Each of a robot arm's three large joints needs a lid over its electronics: 600 a year. It's a coloured, visible part, wiped daily in a smoky room, and it must seal.

Take heights from the seat in the housing. Above the seat the housing is open to 112 mm diameter, up to its rim at +1.8. Below, the bore is 104 mm, with a groove of 106.2 mm just under the seat that holds an O-ring of 1.5 mm cord. Three M3 standoffs end at -0.6, on a 79 mm circle. The circuit board beneath is 98 mm across and its top lies at -8.6. A badge, 94 mm across and 0.8 thick, is glued on last and should hide whatever holds the lid. Any tooling must be simple, without moving cores.

ABS moulds cleanly in colour, and 600 a year pay for a simple mould. The lid is a disc with a short skirt, all of it drawn along one axis.

The skirt does the sealing. It is 103.8 mm outside, so it squeezes the 1.5 mm cord to 1.2 against the groove. It reaches 5.2 mm down, well above the board, and tapers for release. The rim is 111.5 mm across, 0.25 clear of the housing all round, and stands 1 mm proud of it.

The floor is 2 mm thick, with a recess for the badge. Three bosses only 0.6 high reach down to the standoffs, and countersunk M3 screws pass through them, under the badge. The mould's gate sits in the middle, in a well 0.6 mm deep, so its stub is hidden too. The floor dips there to keep its 2 mm.

CAD program (FreeCAD, mm):

```python
"""Large cap. z points out of the housing, whose seat for the cap lies at z = 136.2."""

import math
import FreeCAD as App
import Part
from FreeCAD import Vector

LEAD_IN = 0.5
cap_bore, cap_d, cap_z0, cap_z1 = 100.6, 112, 131, 139
badge_d = 94
bore_d = 104
cap_seat_z = 136.2
brake_z0 = 103
circle, count, first, size = 79, 3, 90, 3  # a circle of screws: its diameter, the angle of the first
lower_post = 23
upper_post = 8
BOARD = 1.6
BADGE = 0.8
GATE_WELL = (8, 0.6)  # across, deep: a cap is gated in its middle, and the vestige stays under the badge
CLEARANCE = 3.4
DOWN = Vector(0, 0, -1)


def polar(r, angle, z=0):
    return Vector(r * math.cos(math.radians(angle)), r * math.sin(math.radians(angle)), z)


def spots(z=0):
    return [polar(circle / 2, first + k * 360 / count, z) for k in range(count)]


def countersunk(at, depth):
    r, wide = CLEARANCE / 2, round(2.24 * size, 2) / 2
    sink = Part.makeCone(wide + 1, r, wide + 1 - r, at - DOWN, DOWN)
    return [sink, Part.makeCylinder(r, depth, at, DOWN)]


def rim(shape, d, z):
    """The round edge of this diameter at this height."""
    return [e for e in shape.Edges if isinstance(e.Curve, Part.Circle)
            and abs(e.Curve.Radius - d / 2) < 1e-4 and abs(e.Curve.Center.z - z) < 1e-4]


board_z = brake_z0 + lower_post
floor, skirt, draft, (well, sunk) = cap_z1 - BADGE, bore_d - 0.2, 0.2, GATE_WELL
cap_outline = [
    (0, cap_seat_z - sunk), (well, cap_seat_z - sunk), (well + 4, cap_seat_z),
    (cap_bore, cap_seat_z), (cap_bore + draft, cap_z0), (skirt - draft, cap_z0), (skirt, cap_seat_z), (cap_d - 0.5, cap_seat_z),
    (cap_d - 0.6, cap_z1), (badge_d + 0.4, cap_z1), (badge_d + 0.3, floor), (well + 3, floor), (well, floor - sunk), (0, floor - sunk)]

points = [Vector(d / 2, 0, z) for d, z in cap_outline]
section = Part.Face(Part.makePolygon(points + points[:1]))
cap = section.revolve(Vector(0, 0, 0), Vector(0, 0, 1), 360)
cap = cap.makeChamfer(LEAD_IN, rim(cap, skirt - draft, cap_z0))
cap = cap.makeFillet(0.8, rim(cap, cap_d - 0.6, cap_z1))

boss_z, boss_d = board_z + BOARD + upper_post, 2.6 * size
bosses = [Part.makeCone(boss_d / 2, boss_d / 2 + 0.1, cap_seat_z - boss_z, at) for at in spots(boss_z)]
cap = cap.fuse(bosses).removeSplitter()

for at in spots(cap_z1 - BADGE):
    cap = cap.cut(countersunk(at, 5))

result = cap.removeSplitter()
Part.show(result)
```
